Where the innermost tube of a model crane's boom leaves the next one, a black collar marks the joint and stops the tube when it is pushed home by hand. Taking the tube's underside as datum, the tube is 8 mm wide and 9.6 mm high, with a groove 6 mm wide and 1 mm deep along its underside; the collar of the next tube, which it meets, is 13.3 mm wide and reaches from 4.5 mm below the datum to 12 mm above. That collar's face is upright up to 1 mm below the datum and leans back by 23 degrees above. The boom head and its sheaves leave 5 mm along the tube for this piece, and 10,000 are needed a year.

The collar must land flat on a face with a knee in it, so its own rear face has the same knee and the same 23 degree lean. Its front runs parallel, 3 mm ahead along the boom.

It is 11.5 mm wide and reaches from 3.5 mm below the tube to 11 mm above its underside. It is thus about 1 mm smaller all round than the collar behind, so the boom steps down evenly towards its head.

The opening follows the tube with 0.1 mm a side for glue. A tongue fills the groove from below, so the glue also has the groove's faces to hold on. The sides are 1.65 mm thick and the top 1.3 mm.

It is moulded in black ABS, so it needs no paint, and the opening draws along the boom.

The part in CadQuery (millimetres):

```python
"""Inner collar. x runs forward along the boom from the upright part of the rear face; z = 0 lies 6.5 mm below the tube's underside."""

from math import radians, tan
import cadquery as cq

PLAY = 0.2  # across a running, glued or staked fit
BOOM_Y = 6.75
BOOM_BOTTOM = 3
BOOM_TOP = 18.5
BOOM_WALL = 1.1
KNEE = 5.5
RAKE = 23
LID_T = 1
COLLAR_T = 3
COLLAR_BOTTOM = 1.7
SLIDE_PLAY = 0.2
TUBE_WALL = 1
GROOVE = 1
MID = (10.4, BOOM_BOTTOM + BOOM_WALL + SLIDE_PLAY, BOOM_TOP - LID_T - SLIDE_PLAY)  # width, bottom and top of each extruded section
INNER = (MID[0] - 2 * (TUBE_WALL + SLIDE_PLAY), MID[1] + GROOVE + TUBE_WALL + SLIDE_PLAY, MID[2] - TUBE_WALL - SLIDE_PLAY)


def raked(x, z):
    """The point at height z of a face that leans back from x at the knee."""
    return x - (z - KNEE) * tan(radians(RAKE)), z


def section_outline(section, grow=0):
    """(y, z) of a section, with the groove along its underside."""
    width, low, high = section
    y, groove = width / 2 + grow, width / 2 - TUBE_WALL - grow
    return [(-y, low - grow), (-groove, low - grow), (-groove, low + GROOVE - grow), (groove, low + GROOVE - grow), (groove, low - grow), (y, low - grow), (y, high + grow), (-y, high + grow)]


def collar_blank(half_width, low, high):
    outline = [(0, low), (COLLAR_T, low), (COLLAR_T, KNEE), raked(COLLAR_T, high), raked(0, high), (0, KNEE)]
    return cq.Workplane("XZ").polyline(outline).close().extrude(half_width, both=True)


opening = cq.Workplane("YZ").polyline(section_outline(INNER, PLAY / 2)).close().extrude(10, both=True)
collar = collar_blank(BOOM_Y - 1, COLLAR_BOTTOM + 1.3, BOOM_TOP - 1).cut(opening)

result = collar
```
